Four batteries stand in a ring on the 3 mm steel floor of a drawer and leave a square gap of 137.8 mm in the middle. A part in that gap must keep their feet from shifting and anchor two upright M8 rods, 90 mm apart on its centreline, which pull a clamp plate down onto the battery tops 211 mm above the floor. The pack weighs 48 kg. The rods should hold that weight even if it is thrown upward, 235 N each, and braking pushes the pack sideways with the same 235 N in all. Fifty drawers a year.

An M8 thread in the 3 mm floor would have little more than two turns, so the rods need thicker metal below them. A 9.53 mm plate of S235 gives over seven, far more than 235 N asks, and can be welded to the drawer's floor.

The same plate fills the gap between the batteries. At 136.8 mm square it leaves 0.5 mm on each side: enough to lower a battery past it, too little for the pack to shift. It stands only 9.5 mm high, because it has to stop the feet alone; the clamp holds the tops.

It is laser-cut with 6 mm corner radii and then tapped right through at two points, 45 mm either side of the middle.

The block is welded from within, because a 3 mm fillet along its sides would reach 2.5 mm under the batteries, which stand only 0.5 mm away. The laser also cuts two 40 mm holes right through, on the centreline square to the rods' and 40 mm either side of the middle, and a 3 mm fillet runs round inside each, onto the floor. To let the torch lean into the corner, such a hole should be at least four times as wide as the plate is thick, 38 mm here. Outside each hole 8.4 mm of plate is left toward the battery.

The part in OpenSCAD (millimetres):

```openscad
// Battery block.

$fn = 96;

SIDE_T = 9.53;
BATTERY = [306, 173, 211];
BATTERY_GAP = 4.8;
ROD_X = 45;
ROD_D = 8;
WELD_HOLE_D = 40;  // a fillet inside each hole holds the block to the drawer's floor
WELD_HOLE_Y = 40;
CORNER_R = 6;
eps = 0.01;

module battery_block_flat() {
    side = BATTERY[0] - BATTERY[1] + BATTERY_GAP - 1;
    difference() {
        offset(r = CORNER_R)
            square(side - 2 * CORNER_R, center = true);
        for (y = [-WELD_HOLE_Y, WELD_HOLE_Y])
            translate([0, y])
                circle(d = WELD_HOLE_D);
    }
}

// battery rods
module battery_block_holes() {
    for (s = [-1, 1])
        translate([s * ROD_X, 0, -eps])
            cylinder(d = ROD_D, h = SIDE_T + 2 * eps);
}

difference() {
    linear_extrude(height = SIDE_T)
        battery_block_flat();
    battery_block_holes();
}
```
